- The adjusting middle of a link between a crank pin and a lifting plate. Turning it trims the plate's height, with both ends of the link on their pins.
- Distances run up the link from the crank pin.
- Below: a rod end with a left-hand M5 thread, its tip at 33 mm, and a lock nut up to 19.
- Above: a rod with a right-hand M5 thread, its tip at 37, and a lock nut from 43.
- The lower nut, 8 mm across flats, sits about 6 mm down in a housing's well. A spanner reaches it only on a slant from above, past this part.
- A plate's face is 6.5 mm from the link's axis.
- Load: 36 N in use. If the lift jams halfway, 25 N on the 143 mm crank with 3 mm throw gives 1.2 kN.
- Clean room, isopropanol.
- 20 a year.

On their pins, the link's ends can't be screwed round, so the sleeve is a turnbuckle: left-hand M5 from below, right-hand M5 from above. One turn moves each end by 0.8 mm and changes the length by 1.6 mm.

It is 24 mm long and fills the space between the two lock nuts. The rod end engages over 14 mm, the rod over 6 mm, and 4 mm between their tips is left for shortening.

The body is 7.8 mm across, slimmer than the 8 mm nut below it, so the slanted spanner passes. Its wall still has 28 mm² of section, and the jam load gives 1,200 / 28 = 43 MPa.

An 8 mm hexagon for turning it is milled at the upper end, where it stands clear of the well. Its corners are trimmed to 9 mm and pass the plate by 2 mm.

Stainless 303 turns and taps well and needs no coating.

The part in CadQuery (millimetres):

```python
"""Link sleeve. z runs up the link from the sleeve's lower end, 19 mm from the crank pin. Its body is slimmer than the nuts, so that a spanner that slants down into the housing's well passes it."""

import cadquery as cq

NUT_FLATS = {4: 7, 5: 8, 6: 10, 10: 13}
SLEEVE_D = 7.8
SLEEVE_L = 24
SLEEVE_HEAD_D = 9
SLEEVE_HEAD_H = 4
LINK_M = 5

body = (
    cq.Workplane("XY")
    .circle(SLEEVE_D / 2)
    .extrude(SLEEVE_L - SLEEVE_HEAD_H)
    .faces("<Z")
    .edges()
    .chamfer(0.3)
)

head_plane = cq.Workplane("XY", origin=(0, 0, SLEEVE_L - SLEEVE_HEAD_H))
hexagon = (
    head_plane.polygon(6, NUT_FLATS[LINK_M], circumscribed=True)
    .extrude(SLEEVE_HEAD_H)
    .rotate((0, 0, 0), (0, 0, 1), 30)
)
head = (
    head_plane.circle(SLEEVE_HEAD_D / 2)
    .extrude(SLEEVE_HEAD_H)
    .faces(">Z")
    .edges()
    .chamfer(0.3)
    .intersect(hexagon)
)

result = body.union(head).faces(">Z").workplane().hole(LINK_M)
```
